- Purpose: close the window through which a fitter checks the mitre gears in a robot's wrist.
- Wrist housing: a milled flat, 53 wide and 60 high. From the middle of the screw pattern, x across and y up, the window is Ø22 at (0, 4).
- Four M3 threads, 5.5 deep, at (±17, ±15).
- A rubber gasket, 0.5 thick when squeezed, goes between.
- Grease inside, dust outside (IP40). No pressure and no load.
- Room above the flat: 10 mm.
- Opened only for service. 1,000 a year.

Nothing loads this cover beyond its own screws, so it is a flat plate, laser cut from 1.5 DC01, tumbled and painted. It needs no bend.

It measures 46 × 44 with 4 mm corners. That leaves a rim of the housing's flat visible all round, and puts 6 of metal at the sides and 7 at top and bottom between the screw centres and the edge.

The band round the window is narrowest above it, at 22 - 4 - 11 = 7, which is still wide enough for the gasket.

Holes of 3.4 take M3 × 6 button heads. Through 1.5 of steel and 0.5 of gasket they reach 4 into the housing, short of the thread's end, so they clamp before they bottom.

CAD program (build123d, mm):

```python
"""Wrist cover."""

from build123d import *

CLEARANCE = {3: 3.4, 4: 4.5, 5: 5.5, 8: 9}
THIN_SHEET = 1.5
WRIST_COVER = (46, 44, 4)
WRIST_COVER_HOLES = [(u, v) for u in (-17, 17) for v in (-15, 15)]


def rounded(size, grow=0, middle=(0, 0)):
    """A rectangle (width, height, corner radius)."""
    with BuildSketch() as outline:
        with Locations(middle):
            RectangleRounded(size[0] + 2 * grow, size[1] + 2 * grow, max(size[2] + grow, 1))
    return outline.sketch


def plate(outline, thickness, *drillings):
    """A flat piece; each drilling is (points, diameter)."""
    with BuildPart() as flat:
        with BuildSketch():
            add(outline)
            for points, d in drillings:
                with Locations(*points):
                    Circle(d / 2, mode=Mode.SUBTRACT)
        extrude(amount=thickness)
    return flat.part


result = plate(rounded(WRIST_COVER), THIN_SHEET, (WRIST_COVER_HOLES, CLEARANCE[3]))
```
